This part closes the underside of a small servo. All sizes are in mm from the centre of its joint face, z up.

- The aluminium case above is 40.8 × 20.2 with corners of R1.2. A recess 1.0 deep starts 0.9 inside its outline and holds a circuit board 18.2 wide and 1.0 thick, from x −17.8 to 3.4, which leaves the corners free.
- A foam pad, 7 × 13 × 3.2, must press the board up, closed by about a third.
- A motor, 17 across at x 9.4, hangs down to z −2.4.
- Four 2 × 18 screws at (±18.2, ±7.9), heads 3.5 × 1.3, clamp the case; their tips must reach z 15 to 16.
- The case's end wall at −x has a notch, 5.6 wide and 3.1 high, for a rubber grommet. Close it to 2.4.
- It must fit only one way round.
- Keep all of it, screw heads included, above z −4.5 and inside an opening of 41.3 × 20.7.
- 50,000 a year.

A shallow tray with bosses, lips and a tongue is a moulding job, and PA6-GF30 keeps the screw seats firm. The tray is 3.5 mm deep with side walls of 1.1 mm.

The floor is 1.3 mm thick, which leaves 2.2 mm for the foam and closes it by 31 %. Under the motor a round well thins the floor to 0.9 mm and gives 0.2 mm of air. Small ledges on the side walls end 0.2 mm under the board and catch it if the foam gives way. The long side walls themselves reach 0.1 mm under the board's edges. At full height they would touch it, and a board 1.1 mm thick, which the usual tolerance allows, would hold the joint open by 0.1 mm. So between the corners the inner 0.5 mm of their rims is stepped down to the height of the ledges. That leaves such a board 0.1 mm of air, and the joint a rim 0.6 mm wide.

The screw heads sit in open corners at z −2.6, so the tips reach 15.4 and the heads stand 0.4 mm proud. Lips 0.8 mm high round the corner screws enter the case's recess with 0.1 mm of play and place the cover. A tongue 0.7 mm high and 5.4 mm wide enters the notch: it closes on the grommet, and as there is only one notch the cover can't go on backwards.

The model, in CadQuery:

```python
"""Bottom cover. Heights count from its underside; the joint face lies at z = 3.5."""

import cadquery as cq

LENGTH = 40.8
WIDTH = 20.2
CORNER_R = 1.2
Z_LOW_SEAM = 3.5
WALL = 0.9
DRAFT = 0.6
ROOT_R = 0.3  # where walls rise from the floor
PLAY = 0.1  # a side, round what lies in the middle case's rebates
LEAD_IN = 0.3
SCREW_X, SCREW_Y = 18.2, 7.9
SCREW_HEAD_H = 1.3
SCREW_CLEAR_D = 2.3
STAND = 0.4  # the servo rests on its screw heads
Z_SCREW = SCREW_HEAD_H - STAND
SCREWS = [(sx * SCREW_X, sy * SCREW_Y) for sx in (-1, 1) for sy in (-1, 1)]
# Two gear stages, which set the motor's place: module, pinion's teeth, wheel's teeth, profile shift
STAGE_1 = (0.3, 10, 50, 0.4)
STAGE_4 = (0.4, 13, 42, 0.45)
X_OUTPUT = -10.6
X_MIDDLE = X_OUTPUT + STAGE_4[0] * (STAGE_4[1] + STAGE_4[2]) / 2
X_MOTOR = X_MIDDLE + STAGE_1[0] * (STAGE_1[1] + STAGE_1[2]) / 2
REBATE_R = 1.6
NOTCH_WIDTH, TONGUE_HEIGHT = 5.6, 0.7  # the bottom cover's tongue enters the notch, so the cover fits one way round
MOTOR_D = 17
FLOOR, BOTTOM_WALL, BOTTOM_EDGE_R = 1.3, 1.1, 0.25
HEAD_ROOM_R, CORNER_BLOCK_R, LIP_HEIGHT = 1.9, 2.7, 0.8
LEDGE_X, LEDGE_WIDTH, LEDGE_REACH, LEDGE_GAP = (-12, -2), 0.9, 0.5, 0.2


def corner_blocks(radius, z, height):
    """The four corners of the case, each rounded about its screw."""
    return (
        cq.Workplane("XY", origin=(0, 0, z))
        .rarray(2 * (SCREW_X - radius) + 8, 2 * (SCREW_Y - radius) + 8, 2, 2)
        .rect(8, 8)
        .extrude(height)
        .edges("|Z")
        .fillet(radius)
    )


def rebate_outline(play, z, height):
    """The recess in the case above, and what lies in it."""
    return (
        cq.Workplane("XY", origin=(0, 0, z))
        .rect(LENGTH - 2 * (WALL + play), WIDTH - 2 * (WALL + play))
        .extrude(height)
        .edges("|Z")
        .fillet(REBATE_R - play)
    )


cover = (
    cq.Workplane("XY", origin=(0, 0, Z_LOW_SEAM))
    .placeSketch(cq.Sketch().rect(LENGTH, WIDTH).vertices().fillet(CORNER_R))
    .extrude(-Z_LOW_SEAM, taper=DRAFT)
    .faces("<Z")
    .edges()
    .fillet(BOTTOM_EDGE_R)
    .cut(corner_blocks(HEAD_ROOM_R, 0, Z_SCREW))
)

# Room round the corner blocks and the board's ledges, and a well under the motor
ledges = (
    cq.Workplane("XY", origin=(0, 0, FLOOR))
    .pushPoints([(x, side * (WIDTH / 2 - BOTTOM_WALL)) for x in LEDGE_X for side in (-1, 1)])
    .rect(LEDGE_WIDTH, 2 * LEDGE_REACH)
    .extrude(Z_LOW_SEAM - FLOOR)
)
room = (
    cq.Workplane("XY", origin=(0, 0, FLOOR))
    .rect(LENGTH - 2 * BOTTOM_WALL, WIDTH - 2 * BOTTOM_WALL)
    .extrude(Z_LOW_SEAM - FLOOR)
    .cut(corner_blocks(CORNER_BLOCK_R, FLOOR, Z_LOW_SEAM - FLOOR))
    .cut(ledges)
)
well = (
    cq.Workplane("XY", origin=(X_MOTOR, 0, WALL))
    .circle(MOTOR_D / 2 + 0.15)
    .extrude(FLOOR - WALL + ROOT_R)
)
cover = (
    cover.cut(room)
    .faces(cq.selectors.NearestToPointSelector((0, 0, FLOOR)))
    .edges()
    .fillet(ROOT_R)
    .cut(well)
)

# Ledges and the long walls' inner rims end under the board, so that a thick one can't hold the joint open
rims = (
    cq.Workplane("XY", origin=(0, 0, Z_LOW_SEAM))
    .pushPoints([(0, side * (WIDTH / 2 - BOTTOM_WALL)) for side in (-1, 1)])
    .rect(2 * (SCREW_X - CORNER_BLOCK_R), 2 * LEDGE_REACH)
    .extrude(-LEDGE_GAP)
)
cover = cover.cut(rims)

# Corner lips that enter the middle case's rebate
lips = (
    corner_blocks(CORNER_BLOCK_R, Z_LOW_SEAM, LIP_HEIGHT)
    .cut(corner_blocks(HEAD_ROOM_R, Z_LOW_SEAM, LIP_HEIGHT))
    .intersect(rebate_outline(PLAY, Z_LOW_SEAM, LIP_HEIGHT))
)
cover = cover.union(lips)

# The tongue under the strain relief
tongue = (
    cq.Workplane("XY", origin=((BOTTOM_WALL - LENGTH) / 2, 0, Z_LOW_SEAM))
    .box(BOTTOM_WALL, NOTCH_WIDTH - 2 * PLAY, TONGUE_HEIGHT, centered=(True, True, False))
    .faces(">Z")
    .edges("|X")
    .chamfer(LEAD_IN)
)
cover = cover.union(tongue)

screw_holes = cq.Workplane("XY").pushPoints(SCREWS).circle(SCREW_CLEAR_D / 2).extrude(Z_LOW_SEAM)
result = cover.cut(screw_holes)
```
